This is the horizontal centre plate of a small aerobatic airplane's fuselage; we need 3,000 a year, each under 15 g. In mm aft of the propeller plane, a 46 diameter motor socket seats at 49.5, upright plates enter with 20 x 5 tabs at 100, 135, 170, 295, 350, 385, 420 and 455, a 22.2 x 11.8 servo stands from 227.7 to 249.9 on the centreline, and a 103 wide tail plate joins at 490. The wing roots start 70 out at 191 and narrow to 60 out at 355.5, each wing with a tab 36 long and 8 deep at 268; behind them the ailerons swing about 3 clear of the plate's edge, which narrows on to 54 out at 458; carbon strips 4 high and 1 thick run in from each wing at 216 and 320 and butt on the centreline, doubled over the middle 116 by a joiner glued behind them, two more, 3 high, run aft from 330 at 8 either side of centre, and a 5 g pull-up squeezes the plate sideways with 52 N.

The plate covers about 0.057 m², so 15 g allows 260 g/m². Foamed polypropylene board, 5 mm thick at 40 kg/m³, weighs 200 g/m² and gives about 11.5 g. A steel-rule die cuts the outline, tab slots and servo pocket; a router then cuts the grooves, all from below.

Foam can't take the 52 N across the body alone, so the strips and their joiners carry it right through. Their grooves are 4 mm deep, leaving 1 mm of foam above, and 2 mm wide where the strips are doubled. The aft strips get grooves 3 mm deep.

The 22.4 x 12 servo pocket starts 10 mm behind the front cross groove, so no strip is cut. The nose notch is 51 wide and clears the socket by 2.5 a side. At the rear a dovetail widens from 32 to 42 over 14 mm, so the tail plate can't pull off. The nose also has a 2 mm slit beside the centreline.

CAD program (build123d, mm):

```python
"""Front plate, drawn belly up: x to the right wing, y aft from the propeller plane, z down from the top face, so z = SHEET is the underside."""

import math
from build123d import *

SHEET = 5                                       # plain foamed polypropylene board of 40 kg/m3
FACE = SHEET / 2
NOSE, NOTCH_HALF, NOTCH_FLOOR = 26, 25.5, 49.5
COWL = [(64, NOSE, 20), (72, 80, 200), (72, 160, 400)]          # x, station, radius
WING_ROOT, WAIST, TAIL_ROOT = (70, 191), (54, 458), (30, 769)
FLAT_SPLICE = 490
DOVE_NECK, DOVE_HEAD, DOVE_LENGTH = 16, 21, 14  # half widths and length of a splice's dovetail
TAB = 20
UPPER_TABS = [100, 170, 350, 420, 545, 640, 775]
LOWER_TABS = [135, 295, 385, 455, 590, 690, 809]
NOSE_SLIT = ((11, 98), (11, 152), 2)            # beside the upper plate: its ends and width
WING_TAB = (268, 36, 8, 3)                      # locates a wing panel: station, length, depth, taper
BEVEL = 4.5
STRIP_WIDE, STRIP_HIGH, GROOVE_RUNOUT = 1, 4, 1     # strips stand on edge
MAIN_SPAR = 216
REAR_SPAR = 320
SPAR_JOINER_LENGTH = 116
SPARS = (MAIN_SPAR, REAR_SPAR)
TUBE_D = 4
TUBE_GROOVE = 4.05
STIFFENER_X, STIFFENER_START, STIFFENER_LENGTH, STIFFENER_HIGH = 8, 330, 490, 3
TAIL_BRACE_HOLE = 1.55
POCKET_LONG, POCKET_WIDE = 22.4, 12
AILERON_SERVO = 244


def along(a, b, u):
    """The second coordinate of the line a-b where its first is u."""
    return a[1] + (b[1] - a[1]) * (u - a[0]) / (b[0] - a[0])


def half_width(station):
    a, b = (WING_ROOT, WAIST) if station <= WAIST[1] else (WAIST, TAIL_ROOT)
    return along(a[::-1], b[::-1], station)


def flipped(corners, side=-1):
    return [(side * c[0], *c[1:]) for c in corners]


def both_sides(right):
    return right + flipped(right)[::-1]


def profile(corners):
    """A face from corners (u, v) or (u, v, radius)."""
    with BuildSketch() as sketch:
        Polygon(*[c[:2] for c in corners], align=None)
        for u, v, radius in (c for c in corners if len(c) > 2):
            fillet(sketch.vertices().sort_by_distance((u, v, 0))[0], radius)
    face = sketch.face()
    return face if face.normal_at().Z > 0 else -face


def window(u0, u1, v0, v1):
    return [(u0, v0), (u1, v0), (u1, v1), (u0, v1)]


def flat_dovetail(station):
    return [(DOVE_NECK, station), (DOVE_HEAD, station + DOVE_LENGTH)]


def wing_tab():
    station, long, deep, taper = WING_TAB
    a, b, tip = station - long / 2, station + long / 2, half_width(station) - deep
    return [(half_width(a), a), (tip, a + taper), (tip, b - taper), (half_width(b), b)]


def tab_slots(start, end):
    return [window(-FACE, FACE, s - TAB / 2, s + TAB / 2) for s in sorted(UPPER_TABS + LOWER_TABS) if start < s < end]


def spar_groove(station, x0, x1, beside=0):
    """Wider by what is glued beside the spar: on its rear face, or on its front face if negative."""
    return (x0, station + beside / 2), (x1, station + beside / 2), STRIP_WIDE + abs(beside), STRIP_HIGH


def stiffener_grooves(start, end):
    start, end = max(start, STIFFENER_START - GROOVE_RUNOUT), min(end, STIFFENER_START + STIFFENER_LENGTH + GROOVE_RUNOUT)
    return [((x, start), (x, end), STRIP_WIDE, STIFFENER_HIGH) for x in (-STIFFENER_X, STIFFENER_X)]


def front_plate():
    reach, joiner = WING_ROOT[0] + GROOVE_RUNOUT, SPAR_JOINER_LENGTH / 2 + GROOVE_RUNOUT
    aft_end = AILERON_SERVO + POCKET_WIDE / 2
    return dict(
        outline=both_sides([(NOTCH_HALF, NOTCH_FLOOR), (NOTCH_HALF, NOSE), *COWL, WING_ROOT, *wing_tab(), WAIST, (half_width(FLAT_SPLICE), FLAT_SPLICE), *flat_dovetail(FLAT_SPLICE)]),
        windows=tab_slots(0, FLAT_SPLICE) + [window(-POCKET_WIDE / 2, POCKET_WIDE / 2, aft_end - POCKET_LONG, aft_end)],
        grooves=[*(spar_groove(spar, -reach, reach) for spar in SPARS), *(spar_groove(spar, -joiner, joiner, STRIP_WIDE) for spar in SPARS),
                 *stiffener_grooves(0, FLAT_SPLICE + DOVE_LENGTH + 2), (*NOSE_SLIT, SHEET)])


def run_plane(a, b, z):
    """At a, x toward b."""
    return Plane((*a, z), (b[0] - a[0], b[1] - a[1], 0), (0, 0, 1))


def foam_sheet(outline, windows=(), grooves=(), flutes=(), bevels=(), holes=()):
    """A cut sheet. Grooves, round flutes and bevels lie in the face z = SHEET."""
    with BuildPart() as sheet:
        extrude(profile(outline), SHEET)
        for corners in windows:
            extrude(profile(corners), SHEET, mode=Mode.SUBTRACT)
        for a, b, wide, deep in grooves:
            with BuildSketch(run_plane(a, b, SHEET - deep)):
                with Locations((math.dist(a, b) / 2, 0)):
                    SlotCenterToCenter(math.dist(a, b), wide)
            extrude(amount=deep, mode=Mode.SUBTRACT)
        for a, b in flutes:
            run, length = run_plane(a, b, SHEET - TUBE_D / 2), math.dist(a, b)
            with BuildSketch(run):
                with Locations((length / 2, 0)):
                    SlotCenterToCenter(length, TUBE_GROOVE)
            extrude(amount=TUBE_D, mode=Mode.SUBTRACT)
            with BuildSketch(run):
                with Locations((length / 2, 0)):
                    SlotCenterToCenter(length, TUBE_GROOVE)
                split(bisect_by=Plane.XZ)
            revolve(axis=Axis(run.origin, run.x_dir), mode=Mode.SUBTRACT)
        for bevel in bevels:
            run = run_plane(*bevel, SHEET)
            with BuildSketch(Plane(run.origin - run.x_dir * 10, run.y_dir, run.x_dir)):
                Polygon((-1, -BEVEL - 1), (BEVEL + 1, 1), (-1, 1), align=None)
            extrude(amount=math.dist(*bevel) + 20, mode=Mode.SUBTRACT)
        for mouth, way, deep in holes:
            with BuildSketch(Plane(mouth - way * 5, z_dir=way)):
                Circle(TAIL_BRACE_HOLE / 2)
            extrude(amount=deep + 5, mode=Mode.SUBTRACT)
    return sheet.part


result = foam_sheet(**front_plate())
```
